Two 5 mm leads and a 3 mm earth wire enter a robot's turning hand through a fixed hollow axle of 30 mm bore, and this piece leads them in. It turns with the hand through 245° and holds a rubber grip, 27 mm across and 8 mm long before it is squeezed in, which keeps pull off the plugs behind it. The hand is cast aluminium. Measured outward from its shoulder, it has a 48 mm H7 bore going 3 mm inward and a 52 mm bore outward, where a bearing and the axle's end begin at 1.5 mm. The plugs reach into the 48 mm bore: their tops lie 2 mm inward of the shoulder, within a 32 mm circle about the bore's axis. The guide must stay put from a cold start to a warm shift, yet come out for access to the plugs. 300 a year.

The only wall to hold on to is 3 mm thick, which is thin for screws, so the guide is pressed in. I turn it from 6061-T6. Aluminium in aluminium expands alike, so the fit holds cold and warm. The hub is 48 mm with an r6 fit, about 0.04 mm over its nominal size, and is as long as the wall is thick.

A lip, 51.5 mm across and 1 mm thick, stops it on the shoulder and keeps 0.5 mm from the bearing. From there a tube runs out to 14 mm, inside the axle. At 29.4 mm outside it has 0.3 mm of room all round, so it turns without rubbing.

The tube's 25 mm bore squeezes the 27 mm grip on to the leads. The hub's inner face has a recess, 36 mm across and 2 mm deep, because the plugs reach 1 mm past that face. It leaves them 1 mm of room over their tops and 2 mm all round. For access to the plugs the axle comes off with its bearing, but as drawn the guide then gives a puller no hold: the leads stand in the tube's bore, and claws don't fit in the 1 mm between the recess's floor and the plugs. The hub must get three M3 threads right through, evenly spaced on a 42 mm circle, for screws that draw the guide out against a slotted plate laid across the hand.

CAD program (FreeCAD, mm):

```python
"""Lead guide."""

import FreeCAD as App
import Part
from FreeCAD import Vector

GUIDE_HUB, GUIDE_LIP, GUIDE_TUBE, GUIDE_RECESS, GUIDE_PRESS = (48, 3), (51.5, 1), (29.4, 25, 14), (36, 2), 0.04  # hub, lip and recess: diameter, length; tube: outside, bore, where it ends; press: what the r6 fit adds to the hub's diameter


def broken(profile, size):
    """A turned profile, counterclockwise in (radius, height), with its outside corners chamfered."""
    points, out = [Vector(x, y, 0) for x, y in profile], []
    for before, p, after in zip(points[-1:] + points, points, points[1:] + points[:1]):
        a, b = (before - p).normalize(), (after - p).normalize()
        out += [p + a * size, p + b * size] if b.cross(a).z > 0.95 else [p]
    return [(p.x, p.y) for p in out]


def revolved(profile):
    """A turned piece."""
    points = [Vector(x, 0, z) for x, z in profile]
    face = Part.Face(Part.makePolygon(points + points[:1]))
    return face.revolve(Vector(0, 0, 0), Vector(0, 0, 1), 360)


GUIDE_HUB_R, GUIDE_FLOOR = (GUIDE_HUB[0] + GUIDE_PRESS) / 2, GUIDE_RECESS[1] - GUIDE_HUB[1]
GUIDE_PROFILE = broken([(GUIDE_RECESS[0] / 2, -GUIDE_HUB[1]), (GUIDE_HUB_R, -GUIDE_HUB[1]), (GUIDE_HUB_R, 0), (GUIDE_LIP[0] / 2, 0), (GUIDE_LIP[0] / 2, GUIDE_LIP[1]), (GUIDE_TUBE[0] / 2, GUIDE_LIP[1]),
                        (GUIDE_TUBE[0] / 2, GUIDE_TUBE[2]), (GUIDE_TUBE[1] / 2, GUIDE_TUBE[2]), (GUIDE_TUBE[1] / 2, GUIDE_FLOOR), (GUIDE_RECESS[0] / 2, GUIDE_FLOOR)], 0.3)

result = revolved(GUIDE_PROFILE)
Part.show(result)
```
